A crop robot looks down on its row with a camera that hangs in front of a cross beam. Design the upright between them. Heights are measured down from the beam's top.

- The beam is a 30 mm square slotted profile with an M6 slot nut in its front face, 15 mm down.
- A light bar hangs under the beam, from 30 to 65 mm down, its front flush with the beam's. It has an M6 thread 48 mm down.
- The camera's flat back has M6 threads 88 and 118 mm down, on the same centre line. It must stand 30 mm in front of the beam's face.
- Camera with lens: 0.6 kg, in jolts of 2 g.
- Outdoors, with dust and spray.
- Five a year.

The camera stands 30 mm ahead of the beam, which is just the depth of a standard slotted profile. A 135 mm length of 30 x 30 mm 6063-T6 does the job with one saw cut at each end and four drilled holes; 12 N of camera load asks for nothing stronger.

The 6.6 mm holes lie 15, 48, 88 and 118 mm from the top and go right through, on the middle of the slots. M6 screws with thick washers that bridge the 8.2 mm slots clamp the whole section.

The upper two screws go in from the front, into beam and light. Being 33 mm apart, they keep the post from turning. The lower two go in from behind, into the camera. The first of them is 23 mm below the light bar, so a key reaches it. The post ends 17 mm below the last hole.

The model, in FreeCAD:

```python
"""Camera post. It lies along X with its middle at the origin: its top, level with the beam's, is at x = +67.5, and the holes run front to back along Z."""

import FreeCAD as App
import Part
from FreeCAD import Vector
from math import sqrt

EDGE_BREAK = 0.3  # on the edges of both sawn ends
M6_CLEAR = 6.6
RAIL, RAIL_CORE = 30, 6.8
RAIL_SLOT = [(4.1, 15), (4.1, 12.8), (8.25, 12.8), (8.25, 9.8), (4.45, 6)]
CAMERA_POST_L = 135
POST_HOLES = (15, 48, 88, 118)  # from the camera post's top: beam, light, camera twice


def flipped(corners):
    return [(-u, v) for u, v in reversed(corners)]


def rail_outline(x):
    """The rail's outer wire, across X at x."""
    r = 2
    flat = RAIL / 2 - r
    middle = flat + r / sqrt(2)
    corner = [(RAIL / 2, flat), (middle, middle), (flat, RAIL / 2)]
    side = [(flat, RAIL / 2), *RAIL_SLOT, *flipped(RAIL_SLOT), (-flat, RAIL / 2)]
    edges = []
    for c, s in ((1, 0), (0, 1), (-1, 0), (0, -1)):
        arc = [Vector(x, u * c - v * s, u * s + v * c) for u, v in corner]
        line = [Vector(x, u * c - v * s, u * s + v * c) for u, v in side]
        edges.append(Part.Arc(*arc).toShape())
        edges += Part.makePolygon(line).Edges
    return Part.Wire(edges)


length = CAMERA_POST_L
drilled = [CAMERA_POST_L / 2 - d for d in POST_HOLES]

profile = Part.Face(rail_outline(-length / 2)).extrude(Vector(length, 0, 0))

# the core runs along X, with its seam at +Y, clear of the drilled holes
core = Part.makeCylinder(RAIL_CORE / 2, length, Vector(0, 0, -length / 2))
core.rotate(Vector(0, 0, 0), Vector(1, 1, 1), 120)
profile = profile.cut(core)

ends = [e for e in profile.Edges if abs(abs(e.CenterOfMass.x) - length / 2) < 1e-4]
profile = profile.makeChamfer(EDGE_BREAK, ends)

for x in drilled:
    profile = profile.cut(Part.makeCylinder(M6_CLEAR / 2, RAIL, Vector(x, 0, -RAIL / 2)))

result = profile
Part.show(result)
```
